Right-hand finger of a parallel-link gripper, 300 a year, used indoors. Origin: the crank's pin, with Y along the grip face toward the tip and X outward.

The crank's eye is 11 mm across and 5.4 mm thick, and turns 60° on its 4 x 16 mm pin. The crank lies between 14° and 74° below the -X direction and thickens to 7 mm some 8 mm from the pin. A second 4 mm pin sits at X -10.3, Y 17. It is fixed in a link's fork: gap 9 mm, cut 9.8 mm past the pin, eye radius 5.5 mm, 16 mm deep with a 1 mm boss below, turning 72°. The link lies between 11° and 83° below the -X direction.

The grip face lies at X -17.7 and takes a rubber pad of 20 x 10 mm that ends at Y 48. The tip may reach Y 52. An object can press on the pad's middle with 92 N when this finger alone meets it. That is at the servo's stall, 0.52 N m, with the gripper fully open, where the pad closes by only 5.7 mm per radian of the crank; friction is left out. Pins go in from above.

The crank's eye is thin and the link is forked, so the finger has two ears at the first pin and a tongue at the second. It is one tough resin print, with both pivots drilled in one jig.

The ears are 5 mm thick with a 6 mm gap, cut 9.3 mm past the pin. They hold the pin by adhesive in a 4.1 mm bore that ends in a seat, with a vent below. The 8.4 mm tongue runs in the link's fork with 0.3 mm of play on each side. Above and below the tongue, the finger is hollowed to an 8.5 mm radius, which clears the link's eye by over 1 mm.

The finger is 16 mm deep, wider than the pad, and its neck is 6 mm wide. With 92 N acting 21 mm beyond the second pin, the neck would see 1932 / 96 = 20 MPa even if it took that moment without the tongue's help. A tough resin breaks at some 35 to 45 MPa, so it holds. It narrows to 7.4 mm at the tip, at Y 49.

The part in build123d (millimetres):

```python
"""Finger."""

from math import radians, tan
from build123d import *

FINGER_C = (-10.3, 17)  # the link's pin, from the crank's pin, across and along the grip face
DEPTH = 16  # fingers and links
EYE_R = 5.5
EDGE_R = 1  # rounding of the printed edges
SIDE_PLAY = 0.3  # on each side of a tongue in its fork
PIN_D, PIN_L, PIN_CHAMFER, PIN_PROUD = 4, 16, 0.4, 0.5
PIN_BORE = 4.1  # a bond line of 0.05 in the cheeks, and 0.1 of play in the tongue
DRILL_POINT, VENT_D = 118, 1.5  # the vent takes the lower cheek's adhesive, and a punch to drive the pin out
SEAT_BOSS_D, SEAT_BOSS_H = 8, 1  # backs the pin's seat under the lower cheek
LEAD_IN = 0.3
EAR_GAP = 6
CHEEK_GAP = 9
TONGUE_T = CHEEK_GAP - 2 * SIDE_PLAY
GRIP_X, TIP_Y, TIP_W, TIP_CORNER_R = -17.7, 49, 7.4, 4.5
NECK_W, KNUCKLE_Y, KNUCKLE_R, EAR_BLEND_R = 6, 18.8, 25, 8
HEEL_Y, RECESS_Y, RECESS_R, GRIP_CORNER_R = 25.5, 23.8, 8.5, 1.2
FINGER_TONGUE_R, NOTCH_Y, NOTCH_R = 7, 14.3, 1.2
EAR_DEPTH = 9.3
POINT_SLOPE = tan(radians(90 - DRILL_POINT / 2))
PIN_REACH = PIN_L - PIN_PROUD - (PIN_BORE / 2 - PIN_D / 2 + PIN_CHAMFER) * POINT_SLOPE  # depth of the full bore, at which the pin's end meets the drill's point


def near(shapes, *points):
    """Of a sketch's corners, the one nearest to each point."""
    return [shapes.sort_by_distance((*p, 0))[0] for p in points]


def rims(part):
    """The edges round the top and the bottom face."""
    layers = part.edges().group_by(Axis.Z)
    return layers[0] + layers[-1]


def slab(outline, low, high, edge=EDGE_R):
    """An outline extruded between two heights, with rounded edges."""
    with BuildPart() as plate:
        with BuildSketch(Plane.XY.offset(low)):
            add(outline)
        extrude(amount=high - low)
        fillet(rims(plate), edge)
    return plate.part


def fork_lips(part, gap, floor):
    """The edges at which a fork of that gap takes in its tongue: those round its two inner faces, but for the one at the floor."""
    inner = [f for f in part.faces().filter_by(Plane.XY) if abs(abs(f.center().Z) - gap / 2) < 1e-6]
    return [e for f in inner for e in f.outer_wire().edges() if not floor(e.center())]


def pin_bore(d, low, high):
    """A bore along Z, with a lead-in at both mouths."""
    r, c = d / 2, LEAD_IN
    with BuildPart() as bore:
        with BuildSketch(Plane.XZ):
            Polygon((0, low), (r + c, low), (r, low + c), (r, high - c), (r + c, high), (0, high), align=None)
        revolve(axis=Axis.Z)
    return bore.part


def fork_bore(top, gap_top, gap_low, bottom):
    """The bore through a fork's two cheeks. It ends in the drill's point, on which the pin stops, and a vent runs on from there."""
    r, c, end = PIN_BORE / 2, LEAD_IN, top - PIN_REACH
    with BuildPart() as bore:
        with BuildSketch(Plane.XZ):
            Polygon((0, bottom), (VENT_D / 2, bottom), (VENT_D / 2, end - (r - VENT_D / 2) * POINT_SLOPE), (r, end), (r, gap_low - c), (r + c, gap_low), (0, gap_low), align=None)
        revolve(axis=Axis.Z)
        add(pin_bore(PIN_BORE, gap_top, top))
    return bore.part


def seat_boss():
    with BuildPart() as boss:
        with Locations((0, 0, -DEPTH / 2)):
            Cylinder(SEAT_BOSS_D / 2, SEAT_BOSS_H, align=(Align.CENTER, Align.CENTER, Align.MAX))
        fillet(boss.edges().group_by(Axis.Z)[0], SEAT_BOSS_H / 2)
    return boss.part


def link_bore(gap):
    """The bore through a fork of a link or a finger, and through its boss."""
    return fork_bore(DEPTH / 2, gap / 2, -gap / 2, -DEPTH / 2 - SEAT_BOSS_H)


neck, low, root = NECK_W / 2, FINGER_C[1] - EYE_R, HEEL_Y + 2 * GRIP_CORNER_R
with BuildSketch() as outline:
    Polygon((neck, 0), (neck, KNUCKLE_Y), (GRIP_X + TIP_W, TIP_Y), (GRIP_X, TIP_Y), (GRIP_X, HEEL_Y), (-neck, RECESS_Y), (-neck, 0), align=None)
    Circle(EYE_R)
    fillet(near(outline.vertices(), (neck, EYE_R), (-neck, EYE_R)), EAR_BLEND_R)
    fillet(near(outline.vertices(), (neck, KNUCKLE_Y)), KNUCKLE_R)
    fillet(near(outline.vertices(), (GRIP_X + TIP_W, TIP_Y)), TIP_CORNER_R)
    fillet(near(outline.vertices(), (-neck, RECESS_Y)), RECESS_R)
    fillet(near(outline.vertices(), (GRIP_X, TIP_Y), (GRIP_X, HEEL_Y)), GRIP_CORNER_R)
with BuildSketch() as tongue:
    Polygon((GRIP_X, low), (FINGER_C[0], low), (FINGER_C[0], NOTCH_Y), (0, NOTCH_Y), (0, RECESS_Y), (GRIP_X / 2, root), (GRIP_X, root), align=None)
    fillet(near(tongue.vertices(), (GRIP_X, low)), FINGER_TONGUE_R)
    with Locations(FINGER_C):
        Circle(EYE_R)
    fillet(near(tongue.vertices(), (-neck - NOTCH_R, NOTCH_Y)), NOTCH_R)
with BuildPart() as finger:
    add(slab(outline.sketch, -DEPTH / 2, DEPTH / 2))
    add(slab(tongue.sketch, -TONGUE_T / 2, TONGUE_T / 2, LEAD_IN))
    Box(4 * EYE_R, 2 * EAR_DEPTH, EAR_GAP, mode=Mode.SUBTRACT)
    chamfer(fork_lips(finger, EAR_GAP, lambda p: p.Y > EAR_DEPTH - 0.01), 2 * LEAD_IN)
    add(seat_boss())
    add(link_bore(EAR_GAP), mode=Mode.SUBTRACT)
    with Locations(FINGER_C):
        add(pin_bore(PIN_BORE, -TONGUE_T / 2, TONGUE_T / 2), mode=Mode.SUBTRACT)

result = finger.part
```
